- Brings light from six small board lamps to windows in an instrument's top face, and keeps splashes out there.
- Datum, mm: x and y from the middle of the row of four round windows, z from the inside of the case top, upwards.
- Windows: four, 1.5 round, at x 0, y ±2 and ±6; two, 1.7x4.2 (long in y), at (4.3, −8.8) and (8.8, −8.8).
- Case top: 1.5 thick, with holes 3.1 round and 3.3x5.8 at the windows.
- Over it lies a 0.3 adhesive film with openings 1.7 round and 1.9x4.4. The finished face is at z 1.8.
- Board top at z −6.5; lamps under 1 mm tall, below their windows.
- Room under the case top: x above −2.3, y above −12, but for a rib of the case at x 10.75 to 12.05, y −5.55 to 5.55.
- 0 to 40 °C, 1 m drops. 30,000 a year.

Six separate lenses would mean six gluing jobs, so I join them on one L-shaped plate, 1.2 mm thick, glued under the case top. Its corners are rounded to 0.8 mm, and the one by the case's rib clears it by 0.1 mm. It is injection moulded in smoked clear polycarbonate, which takes the drops, and the tool is polished where light passes.

Each window gets a land 0.7 mm wider all round than the lens. It fills the case's hole with 0.1 mm to spare and ends level with the case at z 1.5. The film's adhesive overlaps it by 0.6 mm, and that ring is the seal. The lens itself rises another 0.3 mm, flush with the film.

Below the plate a post runs down over each lamp to z −5.4, which is 1.1 mm above the board. That catches the light before it spreads to the next window. The posts taper by 1° so they leave the mould.

The part in FreeCAD (millimetres):

```python
"""Light guide. The brief's datum lies at (90.7, 0, 5.2) here."""

import math

import FreeCAD as App
import Part
from FreeCAD import Vector

FRONT = 7
WALL = 1.8
FILM = 0.3
DOTS, DOT_D = [(90.7, 4 * (1.5 - i)) for i in range(4)], 1.5
LAMPS, LAMP = [(99.5, -8.8), (95, -8.8)], (1.7, 4.2)
CEILING = FRONT - WALL
GUIDE_T = 1.2
LENS_LAND = 0.7
BOARD_TOP = -1.3


def windows(z, grow=0):
    up = Vector(0, 0, 1)
    # The corner centres stay put as the outline grows
    dx, dy = LAMP[0] / 2 - 0.4, LAMP[1] / 2 - 0.4
    wires = []
    for x, y in LAMPS:
        centres = [(x + dx, y + dy), (x - dx, y + dy), (x - dx, y - dy), (x + dx, y - dy)]
        arcs = [
            Part.makeCircle(0.4 + grow, Vector(cx, cy, z), up, 90 * i, 90 * (i + 1))
            for i, (cx, cy) in enumerate(centres)
        ]
        edges = []
        for arc, following in zip(arcs, arcs[1:] + arcs[:1]):
            start = arc.valueAt(arc.LastParameter)
            end = following.valueAt(following.FirstParameter)
            edges += [arc, Part.makeLine(start, end)]
        wires.append(Part.Wire(edges))
    for x, y in DOTS:
        wires.append(Part.Wire([Part.makeCircle(DOT_D / 2 + grow, Vector(x, y, z), up)]))
    return wires


# One plate under the ceiling. Each post stands close over its lamp, and the overlay seals on the land round each lens
x, (far, y), rim = DOTS[0][0], LAMPS[0], 2.1
outline = [(x - rim, 8.1), (x - rim, y - 3.1), (far + rim, y - 3.1), (far + rim, y + 3.4), (x + rim, y + 3.4), (x + rim, 8.1)]
points = [Vector(px, py, CEILING - GUIDE_T) for px, py in outline]
plate = Part.Face(Part.makePolygon(points + points[:1])).extrude(Vector(0, 0, GUIDE_T))
upright = [e for e in plate.Edges if abs(e.tangentAt(e.FirstParameter).z) > 0.9]
plate = plate.makeFillet(0.8, upright)

lands = [Part.Face(w).extrude(Vector(0, 0, WALL - FILM)) for w in windows(CEILING, LENS_LAND)]
lenses = [Part.Face(w).extrude(Vector(0, 0, WALL)) for w in windows(CEILING)]

post_top = CEILING - 1
post_end = BOARD_TOP + 1.1
narrowing = (post_top - post_end) * math.tan(math.radians(1))
posts = [
    Part.makeLoft([end, top], True, True)
    for end, top in zip(windows(post_end, 0.3 - narrowing), windows(post_top, 0.3))
]

result = plate.multiFuse(lands + lenses + posts).removeSplitter()
Part.show(result)
```
